This part closes the front of the hood on a radio-controlled slope mower that works outdoors among brushwood; 300 are needed a year, and the hood must stay light enough to lift off by hand. Measured on the sheets' inner faces, back from that of the hood's front, out from the centreline and up from the ground, the roof's edge runs straight across at 605 mm up to 302 mm on each side, then to a corner at 102 / 447 / 617 mm, and each side wall's front edge runs from there to 113 / 463 / 603 mm and straight down to 378 mm. The part also carries a flexible light bar, 870 × 54 mm, bonded on at 500 mm up, whose lead passes in an 11.5 mm grommet 280 mm right of the centreline, and two hood brackets welded inside it at 400 mm each side and 455 mm up.

The roof's edge changes direction only at 302 mm each side, so one sheet with two upright bends of 35 degrees follows it. That leaves no seam across the front, where the light bar needs a smooth face, and the bar bends round both corners.

I take 1.5 mm aluminium 5052-H32, laser-cut and folded on the press brake; steel of that thickness would weigh 2.9 times as much. The inside bend radius equals the sheet. Each cheek is about 196 mm long (161 / cos 35°) and ends on the side wall's front edge, where it is welded, as it is along the roof.

The lower edge is at 411 mm across the front and slopes down to the side walls' 378 mm. A 12 mm hole takes the grommet. The cut edges are broken by 0.3 mm for hands and for the powder coat.

The part in build123d (millimetres):

```python
"""Hood nose. x runs to the rear, from an origin 699 behind the inner face of the hood's front; y = 0 is the centreline, with the right side at +y, and z = 0 the ground."""

from functools import cache
from math import radians, tan
from build123d import *

LEFT, RIGHT = -1, 1
EDGE_BREAK = 0.3  # on the cut edges of large sheet that a hand meets
SKIN_T = 1.5
HOOD_Y, HOOD_LOW, CREASE_Z, RIDGE_X, RIDGE_Z = 463, 378, 603, 45, 696
ROOF_SLOPE = 7
SHOULDER_SLOPE = 42
NOSE_SWEEP = 35
NOSE_X, NOSE_Y, NOSE_LOW = -699, 302, 411
LAMP_Z = 500
LAMP_LEAD_Y = 280
CUT = Mode.SUBTRACT


def drill(d, spots, plane=Plane.XY, depth=20):
    """Holes at spots on a plane, reaching depth to both sides of it."""
    add([Solid.make_cylinder(d / 2, 2 * depth, Plane(origin=plane.from_local_coords((u, v, -depth)), z_dir=plane.z_dir)) for u, v in spots], mode=CUT)


def folded(facets, t, r=None, edge_break=0):
    """Sheet of thickness t on the outer side of flat facets (corners anticlockwise), bent to inside radius r along each edge that two share; the free edges may be broken."""
    r = r or t
    facets = [[Vector(p) for p in facet] for facet in facets]
    normals = [sum((a.cross(b) for a, b in zip(f, f[1:] + f[:1])), Vector()).normalized() for f in facets]
    edges = {(i, k): (f[k], f[(k + 1) % len(f)]) for i, f in enumerate(facets) for k in range(len(f))}
    mates = {e: m for e, (a, b) in edges.items() for m, (c, d) in edges.items() if a == d and b == c}

    def inset(edge, end, setback):
        """How far a bend stops short of a corner: a relief where two bends meet, or the run of a slanted edge."""
        (i, k), here, there = edge, edges[edge][end], edges[edge][1 - end]
        beside = (i, (k + 2 * end - 1) % len(facets[i]))
        if beside in mates:
            return r + t / 2
        along, away = (there - here).normalized(), edges[beside][end] - here
        return max(0, setback * away.dot(along) / away.cross(along).length)

    tangents, solids = {}, []
    for edge, mate in mates.items():
        (a, b), normal, other = edges[edge], normals[edge[0]], normals[mate[0]]
        along, angle = (b - a).normalized(), normal.get_angle(other)
        convex = normal.cross(other).dot(along) > 0
        radius = r if convex else r + t
        setback = radius * tan(radians(angle / 2))
        inward = normal.cross(along) * setback
        p = a + inward + along * max(inset(edge, 0, setback), inset(mate, 1, setback))
        q = b + inward - along * max(inset(edge, 1, setback), inset(mate, 0, setback))
        tangents[edge] = [p, q]
        if edge < mate:
            section = Face(Wire.make_polygon([p, q, q + normal * t, p + normal * t]))
            solids.append(Solid.revolve(section, angle, Axis(p + normal * (-radius if convex else radius), normal.cross(other))))
    for i, facet in enumerate(facets):
        corners = [p for k in range(len(facet)) for p in tangents.get((i, k), [] if (i, (k - 1) % len(facet)) in tangents else [facet[k]])]
        flat = Solid.extrude(Face(Wire.make_polygon(corners)), normals[i] * t)
        if edge_break:
            roots = [(p + q) / 2 for (owner, _), (p, q) in tangents.items() if owner == i]
            free = [e for e in flat.edges() if e.length > 2 * t and all((e @ 0.5 - root).length > 2 * t for root in roots)]
            flat = flat.chamfer(edge_break, None, free)
        solids.append(flat)
    return solids[0].fuse(*solids[1:]).clean() if len(solids) > 1 else solids[0]


def hole_rims(sheet):
    return [edge for face in sheet.faces() for wire in face.inner_wires() for edge in wire.edges()]


def break_edges(edges, size):
    """A size of 0 leaves them as the laser cuts them."""
    if size:
        chamfer(edges, size)


def roof_z(x):
    return RIDGE_Z - abs(x - RIDGE_X) * tan(radians(ROOF_SLOPE))


def shoulder_y(z):
    return HOOD_Y - (z - CREASE_Z) / tan(radians(SHOULDER_SLOPE))


def nose_x(y):
    return NOSE_X + (y - NOSE_Y) * tan(radians(NOSE_SWEEP))


def roof_corner(x_of_z):
    """Where roof and shoulder meet a third facet."""
    z = CREASE_Z
    for _ in range(30):
        z = roof_z(x_of_z(z))
    return x_of_z(z), shoulder_y(z), z


def on(side, *points):
    return [(x, side * y, z) for x, y, z in points]


TEMPLE = roof_corner(lambda z: nose_x(shoulder_y(z)))
NOSE_TOP, NOSE_FOOT = (NOSE_X, NOSE_Y, roof_z(NOSE_X)), (NOSE_X, NOSE_Y, NOSE_LOW)
CREASE_FRONT = (nose_x(HOOD_Y), HOOD_Y, CREASE_Z)
HEM_FRONT = (nose_x(HOOD_Y), HOOD_Y, HOOD_LOW)


@cache
def make_hood_nose(edge_break=EDGE_BREAK):
    cheek = [NOSE_FOOT, NOSE_TOP, TEMPLE, CREASE_FRONT, HEM_FRONT]
    with BuildPart() as nose:
        add(folded([on(LEFT, NOSE_FOOT, NOSE_TOP) + on(RIGHT, NOSE_TOP, NOSE_FOOT), on(RIGHT, *cheek), on(LEFT, *cheek[::-1])], SKIN_T, edge_break=edge_break))
        drill(12, [(LAMP_LEAD_Y, LAMP_Z)], Plane.YZ.offset(NOSE_X))  # for the light bar's lead
        break_edges(hole_rims(nose), edge_break)
    return nose.part


result = make_hood_nose()
```
